Design the moving part of the valve in a hand pump's plunger. It lets water up through the plunger on the down stroke and shuts on the up stroke. Heights are from the seat.
- Seat: a flat iron ring, 34.6 mm bore, 45.4 mm outside.
- Guide: an 8 mm hole on the axis, from 6 to 21 mm below the seat.
- Upper stop: a flat boss 13 mm above the seat. It should open by about 8 mm.
- Two legs stand beside it, 24 mm from the axis, and curve in to the boss with 4 mm corners.
- To drain the pump, a lifter rises on the axis from 28 to 23.5 mm below the seat, and must open the valve. At 28 mm it must not.
- Holds 0.75 bar when shut, and shuts without a spring.
- Always wet, often left standing for months. 4,000 a year.

After months of standing the stem must still slide, so I make it in brass, which won't rust fast in an iron guide. It is hot forged, and face and stem are turned in one chucking so that they are square to each other.

The disc is 41 mm across. It overlaps the seat by nearly 3 mm. It clears the legs by 3.5 mm when shut, and their rounded corners by about 2 mm when fully open. At 5 mm thick it leaves exactly 8 mm of lift under the boss. That opens 3.14 x 34.6 x 8 = 870 mm² round the edge. Its weight, about 65 g, shuts it.

The stem is 7.7 mm in the 8 mm hole, loose enough for some silt. It is 27 mm long, so the lifter stays 1 mm clear of it at rest and raises it 3.5 mm when draining. Fully open, it still has 13 mm in the guide. Its end is chamfered to find the hole.

The model, in OpenSCAD:

```openscad
// Poppet.

$fn = 96;

guide_d = 8;
poppet_r = 20.5;
poppet_t = 5;
stem_d = guide_d - 0.3;
stem_l = 27;
stem_chamfer = 0.8;

rotate_extrude()
    polygon([
        [0, -stem_l],
        [stem_d / 2 - stem_chamfer, -stem_l],
        [stem_d / 2, -stem_l + stem_chamfer],
        [stem_d / 2, 0],
        [poppet_r - 0.3, 0],
        [poppet_r, poppet_t],
        [0, poppet_t],
    ]);
```
